- Four of these raise a pallet shuttle's deck by 45 mm in half a turn, and hold it at both ends of the stroke. That makes 600 a year.
- Shaft: its end is a 23.96 mm square that begins 1 mm outside the frame's side plate and is 25 mm long. There must be no rattle as the load reverses.
- Cam roller: Ø32 × 14 mm, on a 25 mm stud. The stud has a Ø12 seat next to the roller, then 13 mm of M12 × 1.5 thread. The roller runs under a track that lies 27.4 to 43.2 mm outside the side plate.
- Load: 3.8 kN vertical on the roller at the ends of the stroke, up to 4.3 kN and 96 N m at mid-stroke.
- Turning room: 48 mm radius about the shaft; a wheel and the rail's ledge lie just beyond.
- Behind the crank only 1 mm is free, so nothing can stick out there.

Half a turn must give 45 mm, so the roller sits 22.5 mm from the shaft's axis. That leaves only 4.5 mm of metal between the shaft's square and the stud's hole, which is why I choose 42CrMo4.

The crank is milled from flat bar, 25.4 mm thick. That takes the whole stud, so no nut is needed in the 1 mm gap behind. The hole is bored to 12 mm from the outer face and threaded from the inner.

The square hole is 24 mm and broached, with 4 mm holes drilled at its corners first, so that the corners are not sharp. It is 0.04 mm loose on the shaft. A 2 mm slit and an M8 cross screw, 23 mm above the axis, close it and remove the rattle.

The body is 44 mm wide round the square and narrows toward the roller. Its furthest corner swings at 38.5 mm, clear of wheel and ledge.

The part in CadQuery (millimetres):

```python
"""Crank. Clamped on the shaft's square, with drilled corners; a throw below it, the cam roller's stud has a bored seat, then its thread.

Drawn with the deck down, y up and the shaft's axis on the origin. z = 0 is the inner face, 1 mm outside the side plate; z runs outward.
"""

import cadquery as cq

SIDES = (-1, 1)
CLEAR = {3: 3.4, 4: 4.5, 5: 5.5, 6: 6.6, 8: 9, 10: 11}
THROW, SQUARE, RELIEF_D = 22.5, 24, 4
CRANK_T = 25.4
CRANK_W = 44
CRANK_TOP = 33
CRANK_BOSS = 14
CLAMP_V = 23
SLIT = 2


def grid(w, h, x=0, y=0):
    return [(x + i * w / 2, y + j * h / 2) for i in SIDES for j in SIDES]


def drilled(d, depth):
    """A clamp screw's hole of that depth, from the crank's +x side."""
    return (
        cq.Workplane("YZ", origin=(CRANK_W / 2, 0, 0))
        .moveTo(CLAMP_V, CRANK_T / 2)
        .circle(d / 2)
        .extrude(-depth)
    )


def crank_blank():
    w = CRANK_W / 2
    return (
        cq.Workplane("XY")
        .polyline([(-w, CRANK_TOP), (-w, -10), (-CRANK_BOSS + 4, -THROW - CRANK_BOSS), (CRANK_BOSS - 4, -THROW - CRANK_BOSS),
                   (w, -10), (w, CRANK_TOP)])
        .close()
        .extrude(CRANK_T)
        .edges("|Z and >Y").fillet(3)
        .edges("|Z").filter(lambda e: e.Center().y < 0).fillet(10)
    )


RELIEFS = grid(SQUARE - RELIEF_D / 2, SQUARE - RELIEF_D / 2)

openings = (
    cq.Workplane("XY")
    .rect(SQUARE, SQUARE).extrude(CRANK_T)
    .pushPoints(RELIEFS).circle(RELIEF_D / 2).extrude(CRANK_T)
    .moveTo(0, CRANK_TOP / 2).rect(SLIT, CRANK_TOP).extrude(CRANK_T)
    .moveTo(0, -THROW).circle(6).extrude(CRANK_T)  # 12 H7 from the outer face, M12 x 1.5 from the inner
)

result = (
    crank_blank()
    .cut(openings)
    .cut(drilled(8, CRANK_W))
    .cut(drilled(CLEAR[8], CRANK_W / 2))
)
```
